Inside a female hydraulic coupler for loaders, a fixed central stem carries the valve's seal. Please design the piece that anchors this stem and lets the oil past.

Measure in mm from the floor of the slider's socket, plus toward the hose. The socket is 28 across with a 1.2 root radius. Its floor opens into a funnel, 22 across at 0 and 12.3 at -10. A guide tube, 22 inside and 27.9 outside, clamps this piece against the floor; the tube's end is at +4. The stem's foot, 11 across, also rests at +4. Behind it is a neck, 7 across, with a 0.75 radius under the foot, and the stem's M8x0.75 thread runs from +2 to -5.5. When open, a valve sleeve comes back to +7.

Line pressure of 350 bar on the 16 mm valve pulls the stem toward the hose with 201 × 35 = 7.0 kN. Up to 100 l/min of mineral oil passes, at -25 to +100 °C. We build 4,000 couplers a year, with one holder in each.

Two demands compete here: 7.0 kN must get from the centre to the rim, and 100 l/min must pass between them. A perforated disc does both. It is turned and tapped from 42CrMo4, and its flow holes are drilled on the mill.

- **Disc:** 4 mm thick and 27.92 mm across, it fills the space between floor and tube. A 1.2 mm chamfer behind clears the socket's root radius.
- **Flow holes:** six of 5 mm on a 17 mm circle give 118 mm², or 14 m/s. They reach just to the edge of the 22 mm throat and clear the stem's foot by 0.5 mm.
- **Webs:** 3.5 mm remains between holes. Shear there is 7,000 / (6 × 3.5 × 4) = 83 MPa. Bending is greater: with a lever of 5 mm, from the tube's inner edge to the holes' inner edge, it is at most 7,000 × 5 / (6 × 3.5 × 4² / 6) = 625 MPa. Quenched and tempered bar, which yields at about 750 MPa, holds that.
- **Hub:** 11.5 mm across, it stands 5.5 mm behind the disc, so all 7.5 mm of the stem's thread engages. With half of that in metal, shear is 7,000 / (π × 7.6 × 3.75) = 78 MPa. Its chamfered end leaves about as much area in the funnel as the holes give.
- **Thread mouth:** it has a 90° countersink 8.8 mm across. The radius under the stem's foot is 8.5 mm across, so it would catch on a plain thread's edge, which would hold the foot almost 0.4 mm off the disc. At 0.8 mm deep, the countersink ends short of the stem's thread.

CAD program (build123d, mm):

```python
"""Stem holder. z = 0 is the disc's middle, 2 mm in front of the socket's floor; plus is toward the hose."""

from build123d import *

PLAY, BREAK, LEAD = 0.08, 0.3, 0.8
SEAT_D = 28
DISC_FRONT = 2
DISC_BACK = -2
ROOT_R = 1.2  # the socket's root radius; the disc's rear chamfer clears it
FLOW_D, FLOW_CIRCLE, FLOW_HOLES = 5, 17, 6
HUB_D = 11.5
HOLDER_THREAD = (8, 0.75, DISC_FRONT, -7.5)
SINK_D = 8.8  # 90 degree countersink for the radius under the stem's foot; 0.8 deep in the real thread, drawn here as a plain 8 mm bore


def turned(*outline, mode=Mode.ADD, on=Plane.XY):
    """Revolves an outline of (diameter, z) corners about the plane's z; a third number chamfers that corner,
    or rounds it if negative."""
    with BuildSketch(Plane(on.origin, x_dir=on.x_dir, z_dir=-on.y_dir)) as section:
        Polygon(*[(d / 2, z) for d, z, *_ in outline], align=None)
        for d, z, size in (corner for corner in outline if len(corner) == 3):
            (chamfer if size > 0 else fillet)(section.vertices().sort_by_distance((d / 2, z, 0))[0], abs(size))
    revolve(section.sketch, Axis(on.origin, on.z_dir), mode=mode)


def hole_circle(circle, count):
    return PolarLocations(circle / 2, count, start_angle=180 / count)


def flow_holes(d, circle, count):
    with hole_circle(circle, count):
        Hole(d / 2)


thread, _, _, end = HOLDER_THREAD
with BuildPart() as part:
    turned((thread, DISC_FRONT, (SINK_D - thread) / 2), (SEAT_D - PLAY, DISC_FRONT, BREAK), (SEAT_D - PLAY, DISC_BACK, ROOT_R),
           (HUB_D, DISC_BACK), (HUB_D, end, LEAD), (thread, end))
    flow_holes(FLOW_D, FLOW_CIRCLE, FLOW_HOLES)

result = part.part
```
